Spray nozzles hang on thin rods under four of our drone's motor pods. A rod that strikes a crop or a stone must swing aside and come back by itself, without breaking the pod. Design the joint that allows it.

Heights are below the arm's axis. Above is a fixed round spigot, 14 mm across, from 34 to 50 mm, with a 4 mm cross hole at 41 mm. Below is an aluminium tube, 14 mm outside with a 1 mm wall. It starts at 56 mm and has a 4 mm cross hole at 65 mm, parallel to the upper one. The nozzle's tip is at 285 mm. Rod and nozzle weigh well under 100 g, and the spray hose enters the rod lower down, so no liquid passes the joint.

The rod must neither drop off nor turn, and a dealer should be able to replace it by hand. Sun, spray chemicals, 45 °C. 8,000 a year.

A spring and pivot would do this with several pieces that can clog. One silicone sleeve does it alone: it bends, returns, and stands sun and heat.

The sleeve is 38 mm long and covers 16 mm of both spigot and rod. Its bore is 13 mm on 14 mm parts, so it is stretched on and grips. The wall is 2.5 mm at the top and thins evenly to 2.1 mm at the bottom.

Grip alone could creep, so four pips, 4.1 mm across, stand 1 mm into the bore and snap into the cross holes. Once the sleeve is stretched they just fill the rod's 1 mm wall. They stop the rod from falling or turning, yet it can be peeled off by hand.

Between the two ends an inner ring, 6 mm long with a 10.6 mm bore, keeps rod and spigot apart. That is where the joint flexes, and it tells the fitter when both are home. The ring also suits the mould, whose two core pins meet there.

The part in CadQuery (millimetres):

```python
"""Rod coupling. Stretched over mount and rod; its pips sit in their cross holes."""

import cadquery as cq

COUPLING_FROM, COUPLING_TO, COUPLING_D, COUPLING_BORE = -34, -72, 18, 13
PIP_D, PIP_ZS = 4, (-41, -65)
ROD_D = 14
ROD_FROM = -56

SIDES = (1, -1)

bore, outside, stop = COUPLING_BORE / 2, COUPLING_D / 2, COUPLING_FROM - 16
coupling = (
    cq.Workplane("XZ")
    .polyline([
        (bore, COUPLING_FROM),
        (outside, COUPLING_FROM),
        (outside - 0.4, COUPLING_TO),
        (bore, COUPLING_TO),
        (bore, ROD_FROM),
        (bore - 1.2, ROD_FROM),
        (bore - 1.2, stop),
        (bore, stop),
    ])
    .close()
    .revolve(360, (0, 0, 0), (0, 1, 0))
)
for s in SIDES:
    pips = (
        cq.Workplane("YZ", origin=(s * ROD_D / 2, 0, 0))
        .pushPoints([(0, z) for z in PIP_ZS])
        .circle((PIP_D + 0.1) / 2)
        .extrude(s * (bore - 1 - ROD_D / 2))
    )
    coupling = coupling.union(pips)

result = coupling
```
